- Upright wall beside a driven wheel of a floor carrier. It holds the outer end of a suspension pivot pin and keeps wheel dirt away from the electrics.
- Datum: the point on the floor below the wheel axle; y to the rear, z up.
- Pin: 20 mm, at y 165, z 60. A small keeper plate on the outer face holds the pin, with screws 20 and 34 mm ahead of it.
- Welded frame: floor plate top at z 30, open for the wheel from y -86 to 86; rear bulkhead face at y 186, with a cable window starting at z 136.
- The wheel axle's flange, 110 mm across, passes through the wall at z 75 and moves 10 mm up and down.
- The suspension's rocker turns on the pin and swings under 3 mm from the wall's inner face. Its arm passes a second bulkhead window on that side, from z 94 to 130.
- A sheet guard over the wheel joins the outer face: 172 long, top at z 168. A shelf lies at z 176.
- Load: up to 5 kN upwards from the pin.
- Indoors, dusty. 300 a year.

The pin's 5 kN is easy for 6 mm S235: it presses on the bore with 5,000 / (20 × 6) = 42 MPa, and the plate welds directly to floor and bulkhead.

The blank is laser-cut. A 40 mm tab at y 150 drops into the floor plate and sets the wall close to the pin. Welding would pull a finished bore out of line, so the 20 mm hole is reamed afterwards, together with the one at the pin's other end. The model shows it finished; in the blank it is cut at 19 mm, to leave metal for drill and reamer. Two M4 threads take the keeper plate.

The axle's flange needs an arch open at the bottom. It is 120 wide with its round top centred at z 85, the axle's highest position, which leaves about 4 mm beside the flange at the ends of its travel. Above the flange the gap is 15 mm at rest and 25 mm with the axle at its lowest. The wheel, 3 mm outside the wall, covers most of it, but fine dust can still pass. The wall runs forward to y -96, 10 mm past the guard, so there is an edge to weld to. Its top is level with the guard at 168 and slopes to 126 at the bulkhead, below the cable window.

The model, in OpenSCAD:

```openscad
// Wheel wall. Carries the outer end of a rocker's pin, and shuts the wheel off from the electrics.
//
// Drawn flat from the brief's datum: x here is the brief's y, y here is its z, and the thickness runs along z.

$fn = 96;

SEAM_Y = 190;  // far face of the rear bulkhead
FLOOR_Z = 24;
FLOOR_T = 6;
WEB_T = 4;
TAB_W = 40;
CHEEK_T = 6;
CHEEK_TAB_Y = 150;
WALL_END = 96;
WALL_TOP = 168;
WALL_BACK = 126;
WALL_ARCH = 120;
WINDOW_R = 8;
WHEEL_D = 150;
TRAVEL = 10;
PIVOT_Y = 165;
PIVOT_Z = 60;
PIVOT_D = 20;
WALL_SCREW_Y = [-20, -34];
WALL_SCREW_D = 4;
FLOOR_TOP = FLOOR_Z + FLOOR_T;
BAY_END = SEAM_Y - WEB_T;
AXLE_Z = WHEEL_D / 2;

// The plate, with its two top corners rounded.
module outline() {
    slope = atan2(WALL_TOP - WALL_BACK, BAY_END - WALL_END);
    hull() {
        polygon([
            [-WALL_END, FLOOR_TOP],
            [BAY_END, FLOOR_TOP],
            [BAY_END, WALL_BACK],
            [-WALL_END, WALL_TOP - WINDOW_R]
        ]);
        for (x = [-WALL_END + WINDOW_R, WALL_END - WINDOW_R * tan(slope / 2)])
            translate([x, WALL_TOP - WINDOW_R])
                circle(WINDOW_R);
    }
}

// The plate with its tab and the pin's hole. It is welded on its outer face only, away from the rocker.
module cheek() {
    difference() {
        union() {
            outline();
            translate([CHEEK_TAB_Y, FLOOR_TOP])
                square([TAB_W, 2 * FLOOR_T - 2], center = true);
        }
        translate([PIVOT_Y, PIVOT_Z])
            circle(d = PIVOT_D);
    }
}

// The wheel's opening, with room for its travel.
module arch() {
    hull()
        for (y = [-1, 1] * (AXLE_Z + TRAVEL))
            translate([0, y])
                circle(d = WALL_ARCH, $fn = 360);
}

linear_extrude(CHEEK_T)
    difference() {
        cheek();
        arch();
        for (y = WALL_SCREW_Y)
            translate([PIVOT_Y + y, PIVOT_Z])
                circle(d = WALL_SCREW_D);
    }
```
